A warehouse vehicle charges through two contacts in its side. This part closes the opening in the metal skirt and holds them. 50,000 a year.

Datum: floor level, midway between the contacts, on the outer face of the plate's place; depths are inward.

- Contacts: at ±55 mm, 49 mm up. Each has a 20 mm head outside and a 6 mm threaded stud, 22 mm long, with two nuts 5.2 mm high behind.
- They carry 12 A at 48 V and must be insulated from the skirt.
- The charger pushes each with 60 N.
- Skirt opening: 150 mm wide at its lower edge, 32 mm up, and 154 mm at the top, 66 mm up, where a cover closes it. Its lower corners have a 5 mm radius.
- Two metal ledges stand behind, from 64 to 86 mm either side and up to 64 mm high. Their faces are 3 mm deep at 32 mm up and lean inward by 1.5° above that.
- M4 threads from above at ±22 mm, 17 mm deep, on posts 36 mm high.

Live contacts in a metal skirt need an insulator that stays stiff and does not feed a fire. Glass-filled PA6 with a V0 rating does both and moulds in one piece.

The plate is 3 mm thick and 0.3 mm smaller all round than its opening. Behind each contact a 13 mm boss makes the grip 7 mm long, so the nuts clamp solid plastic.

The push is taken near the contacts. A thin pad behind each end is shaped to the ledge's 1.5° lean and rests on it. The contact at 55 mm then lies between the pad, from 65 mm, and the foot, whose edge is at 31 mm. Over that 34 mm span, 60 N bends the plate by about 10 MPa.

Two feet reach in to the posts. Their screw slots are open at the tip, so the plate slides in under loosened screws and adjusts in depth.

The model, in FreeCAD:

```python
"""Dock plate. A pad behind each end lies on a ledge of the base, which takes the charger's push.
x points outward, and the plate's outer face lies at x = 329; y and z start at the brief's datum."""

import math
import FreeCAD as App
import Part
from FreeCAD import Vector


def tan(angle):
    return math.tan(math.radians(angle))


SIDES = (-1, 1)  # left, right
CLEAR = {3: 3.4, 4: 4.5, 5: 5.5, 6: 6.6, 8: 9}  # ISO 273 medium
DRAFT = 1.5
SKIRT_Z = 66
PANEL_GAP = 0.3
FOOT_T = 3
DOCK_L = 154
DOCK_Z = 32
DOCK_FACE = 329
CONTACT_PITCH = 110
CONTACT_Z = 49
CONTACT_GRIP = 7
DOCK_FEET, DOCK_SCREW_Y, DOCK_FOOT_Z, DOCK_T = (-22, 22), 312, 36, 3
DOCK_LEDGE, DOCK_LEDGE_TOP = (64, 86), 64


def outline(corners, z=0, inset=0):
    """A wire at height z through convex corners (x, y) or (x, y, radius), drawn in by the inset."""
    points = [Vector(corner[0], corner[1], z) for corner in corners]
    count = len(points)
    bends = []
    for i, corner in enumerate(corners):
        back = (points[i - 1] - points[i]).normalize()
        ahead = (points[(i + 1) % count] - points[i]).normalize()
        inward = (back + ahead).normalize()
        half = back.getAngle(ahead) / 2
        tip = points[i] + inward * (inset / math.sin(half))
        if len(corner) > 2:
            radius = corner[2] - inset
            reach = radius / math.tan(half)
            middle = tip + inward * (radius / math.sin(half) - radius)
            bends.append((tip + back * reach, middle, tip + ahead * reach))
        else:
            bends.append((tip,))
    edges = []
    for i, bend in enumerate(bends):
        if len(bend) == 3:
            edges.append(Part.Arc(*bend).toShape())
        edges.append(Part.LineSegment(bend[-1], bends[(i + 1) % count][0]).toShape())
    return Part.Wire(edges)


def prism_x(corners, x0, x1, lean):
    """The outline, drawn in y and z, from x0 to x1; its sides lean in by that angle on the way."""
    inset = abs(x1 - x0) * tan(lean)
    solid = Part.makeLoft([outline(corners, x0), outline(corners, x1, inset)], True, True)
    # x, y, z of the drawing become y, z, x of the part
    turn = App.Placement(Vector(0, 0, 0), App.Rotation(Vector(1, 1, 1), 120))
    return solid.transformed(turn.toMatrix())


def cone_x(d, at, x0, x1, lean):
    """A round prism along x, at a place in y and z."""
    length = abs(x1 - x0)
    return Part.makeCone(d / 2, d / 2 - length * tan(lean), length, Vector(x0, *at), Vector(x1 - x0, 0, 0))


def foot(root, screw_x, y, z, thread):
    """A slotted tab that reaches in to a post of the base."""
    tip, taper = screw_x - 6, 0.5
    thin = 6 * tan(taper)
    low, high = z + thin, z + FOOT_T - thin
    tab = prism_x([(y - 9, low), (y + 9, low), (y + 9, high), (y - 9, high)], tip, root, -taper)
    half = CLEAR[thread] / 2
    slot = outline([
        (tip - 1, y - half - 0.2),
        (screw_x + half, y - half, half - 0.2),
        (screw_x + half, y + half, half - 0.2),
        (tip - 1, y + half + 0.2),
    ], z - 2)
    return tab.cut(Part.Face(slot).extrude(Vector(0, 0, 8)))


def dock_outline(gap=0):
    top = SKIRT_Z - (gap or -1)
    return [
        (gap + 2 - DOCK_L / 2, DOCK_Z + gap, 5),
        (DOCK_L / 2 - 2 - gap, DOCK_Z + gap, 5),
        (DOCK_L / 2 - gap, top),
        (gap - DOCK_L / 2, top),
    ]


def ledge_face(z):
    """How far out the drafted ledges behind the dock plate stand at that height."""
    return DOCK_FACE - DOCK_T - (z - DOCK_Z) * tan(DRAFT)


low, high = DOCK_Z + 8, DOCK_LEDGE_TOP - 1
contacts = [(side * CONTACT_PITCH / 2, CONTACT_Z) for side in SIDES]

plate = prism_x(dock_outline(PANEL_GAP), DOCK_FACE, DOCK_FACE - DOCK_T, 2)

pad_y = DOCK_LEDGE[0] + 1
pad_wire = Part.makePolygon([
    Vector(DOCK_FACE - 2, pad_y, low),
    Vector(ledge_face(low), pad_y, low),
    Vector(ledge_face(high), pad_y, high),
    Vector(DOCK_FACE - 2, pad_y, high),
    Vector(DOCK_FACE - 2, pad_y, low),
])
pad = Part.Face(pad_wire).extrude(Vector(0, 8, 0))
pads = [pad, pad.mirror(Vector(0, 0, 0), Vector(0, 1, 0))]

bosses = [cone_x(13, at, DOCK_FACE - 2, DOCK_FACE - CONTACT_GRIP, 2) for at in contacts]
feet = [foot(DOCK_FACE - 2, DOCK_SCREW_Y, u, DOCK_FOOT_Z, 4) for u in DOCK_FEET]
plate = plate.multiFuse(pads + bosses + feet).removeSplitter()

for at in contacts:
    plate = plate.cut(cone_x(6.2, at, DOCK_FACE, DOCK_FACE - CONTACT_GRIP, -1))

result = plate.removeSplitter()
Part.show(result)
```
